This piece carries the cutting head of a doner slicer, about 8 kg, out from a lifting carriage. It starts square on the front face of a flange plate. For the first 60 mm it runs forward through a gap that leaves 26 mm on its left and 24 mm on its right, measured from the flange's centre. The head's side wall is 3 mm thick, faces left, and is bored to suit; its inner face is 282.5 mm to the right of that centre, and the bore is 178 mm in front of the flange's face at the same height. Three cables of 6.5, 4.5 and 3.5 mm must reach the head out of the fat. If the feed jams, the knife pushes back with 310 N, 331 mm to the right of the flange's centre. 300 a year.

The cables need a closed way and the load bends and twists the piece, so a round tube does both jobs. I use 32 x 2 in 304, polished, because fat wipes off it. In the gap it leaves 10 mm on one side and 8 on the other.

At the flange the jam gives 310 N x 0.331 m = 103 N m. The tube's section modulus is 1,331 mm³, so the stress is 77 MPa against a yield of about 205. The head's weight adds about 10 MPa each of twist and bending.

A single 90 degree bend joins the two directions, with no weld on the way. Its radius of 75 mm lets the cables be drawn through the 28 mm bore. The bend starts 103 mm from the flange, well past the gap. The far end passes through the head's wall and stops flush with its inner face.

The model, in build123d:

```python
"""Arm. The centre of the flange's front face is at (86, 33, 0). Forward is -Y, up is +Z, and right, seen from the front, is +X."""

from build123d import *

HEAVY = 3.0
TUBE_D, TUBE_WALL = 32, 2
COLUMN_X = -403
ARM_X = 86
ARM_Y = -145
ARM_BEND = 75
CARRIAGE_Y = (41, 51)
FLANGE_T = 8
HEAD_AT = (14, -39, 857)
HEAD_HALF = 51.5
HEAD_INNER = HEAD_HALF - HEAVY


def bent_tube(points, radius, outside=TUBE_D, bore=TUBE_D - 2 * TUBE_WALL):
    with BuildLine() as path:
        FilletPolyline(*points, radius=radius)
    start = Plane(points[0], z_dir=Vector(points[1]) - Vector(points[0]))
    sweep(start * Face(Wire.make_circle(outside / 2), [Wire.make_circle(bore / 2)]), path.wire())


ARM_PATH = [(ARM_X, CARRIAGE_Y[0] - FLANGE_T, 0), (ARM_X, ARM_Y, 0), (HEAD_AT[0] - HEAD_INNER - COLUMN_X, ARM_Y, 0)]

with BuildPart() as arm:
    bent_tube(ARM_PATH, ARM_BEND)

result = arm.part
```
